A front landing leg has to be bolted to the top of its skid. Please design the foot between them. Two per aircraft, 200 a year.

Datum: the point where the leg's axis meets the foot, with x aft along the skid. The leg is a 42CrMo4 tube, 55 mm outside with a 3 mm wall. It rises aft at 41° to the ground and leans inboard by 17° in plan. It is hardened only after the foot has been joined to it for good. The skid's top is flat and 70 wide over its rounded edges, with captive M10 nuts on its middle line at x -62 and x 132.

In a 3.5 g landing the leg presses down with about 8 kN and pushes forward with about as much. Expect wet ground and grit.

The foot goes through the furnace with the leg, so it is made of the same 42CrMo4: it welds without a change of alloy and hardens in the same cycle. A flat plate is enough, laser-cut from 5 mm.

The slanted tube leaves an oval footprint, 83 by 55 mm and turned by 17°. That is 58 mm across the skid, so a width of 64 mm leaves 3 mm at each side for the weld and stays inside the skid's 70 mm.

The plate runs from x -80 to 150, which puts 18 mm of metal beyond each screw's centre. Its corners have a 20 mm radius. The holes are 11 mm, to take up the scatter left by welding and hardening.

The two screws share the forward push at about 4 kN each. On 10 x 5 mm of plate that is some 80 MPa, low for hardened steel.

CAD program (build123d, mm):

```python
"""Leg shoe. z = 0 is its underside, which lies on the skid; the datum, where the leg's axis meets it, is on its top at z = 5."""

from typing import NamedTuple
from build123d import *

PITCH = {3: 0.5, 4: 0.7, 5: 0.8, 6: 1, 8: 1.25, 10: 1.5, 12: 1.75}
CLEAR = {3: 3.4, 4: 4.5, 5: 5.5, 6: 6.6, 8: 9, 10: 11, 12: 13}
UP = (0, 0, 1)
DOWN = (0, 0, -1)


class Bore(NamedTuple):
    """A drilled hole. With thread, it is tapped that deep, and d is the thread's size."""
    at: tuple
    along: tuple
    d: float
    depth: float
    thread: float = 0

    @property
    def drill(self):
        return round(self.d - PITCH[self.d] + 0.01, 1) if self.thread else self.d


def drill(bores):
    """Cuts holes in the part that is being built."""
    tools = []
    for bore in bores:
        way = Vector(bore.along)
        mouth = Plane(Vector(bore.at) - way, z_dir=way)
        tools.append(Solid.make_cylinder(bore.drill / 2, bore.depth + 1, mouth))
        if bore.thread:
            tools.append(Solid.make_cylinder(bore.d / 2, bore.thread + 1, mouth))
    add(tools, mode=Mode.SUBTRACT)


def plate(face, thickness, bores=()):
    """A flat piece on z = 0."""
    with BuildPart() as part:
        extrude(face, amount=thickness, dir=UP)
        if bores:
            drill(bores)
    return part.part


SHOE = (64, 5)
SHOE_ENDS = (-80, 150)
SHOE_SCREWS = (-62, 132)

with BuildSketch() as outline, Locations((sum(SHOE_ENDS) / 2, 0)):
    RectangleRounded(SHOE_ENDS[1] - SHOE_ENDS[0], SHOE[0], 20)

result = plate(outline.face(), SHOE[1], [Bore((x, 0, SHOE[1]), DOWN, CLEAR[10], SHOE[1]) for x in SHOE_SCREWS])
```
